The forearm of an underwater digging robot turns on a pin at its elbow. This part holds the elbow's bearings and ties them to the forearm's side plates.
- Bearings: two bronze bushes, 50 mm outside and 40 mm long, are pressed in from both ends. Their flanges are 3 mm thick.
- Fork: the assembly turns between two faces 134 mm apart, with 0.5 mm of play on each side.
- Forearm: its side plates, cut to suit, have outer faces 112.7 mm apart, centred in the fork.
- Between the bushes there must be room for grease.
- The pin brings up to 60 kN, shared by both bushes, and side loads on the forearm add a tilting moment of 3.5 kN m.
- Silt and water surround it; 30 are needed yearly.

Length follows from the fork: 134 mm less two flanges and two plays of 0.5 mm leaves 127 mm. The boss then stands 7 mm out of the side plates at each end, room for a 6 mm fillet weld all round below the end's chamfer. On a 70 mm outside diameter each such weld has about 930 mm² of throat. Half the 60 kN, plus 3.5 kN m over 113 mm, is 61 kN, or 65 MPa.

S355 welds readily to the forearm, and turning it from tube wastes little. The 10 mm wall backs the pressed bushes. Welding pulls the bore out of true, so it is honed to 50 mm afterwards, in one pass from end to end, which also lines up the two bushes. Before welding it is turned to 49.6 mm only, and the program draws it so: a bore turned to the full 50 mm would leave the hone nothing to take, and where welding pulled it wide the pressed bushes would sit loose.

With 40 mm taken at each end, 47 mm of bore is left in the middle as a grease store. All four end edges have a 1 mm chamfer; the inner ones, of which honing leaves 0.8 mm, start the bushes straight.

CAD program (build123d, mm):

```python
"""Stick boss."""

from build123d import *

BUSH_FLANGE, END_PLAY = 3, 0.5
PIVOT_BUSH = (35, 50, 40, 60)
PIVOT_GAP = BUSH_FLANGE + END_PLAY
BOSS_D = 70
HONE = 0.4  # left in the bore, which is honed to the bushes' size after welding
BOOM_W = 134
LOW = (Align.CENTER, Align.CENTER, Align.MIN)


def end_circles(part, radius=None):
    """The round edges at both ends of a piece that stands on the z axis."""
    circles = part.edges().filter_by(GeomType.CIRCLE).group_by(Axis.Z)
    return [e for e in circles[0] + circles[-1] if radius is None or abs(e.radius - radius) < 0.01]


def collar(d, bore, length, edge=0.5):
    with BuildPart() as piece:
        Cylinder(d / 2, length, align=LOW)
        Hole(bore / 2)
        chamfer(end_circles(piece), edge)
    return piece.part


STICK_BOSS_L = BOOM_W - 2 * PIVOT_GAP
length = STICK_BOSS_L

result = collar(BOSS_D, PIVOT_BUSH[1] - HONE, length, 1)
```
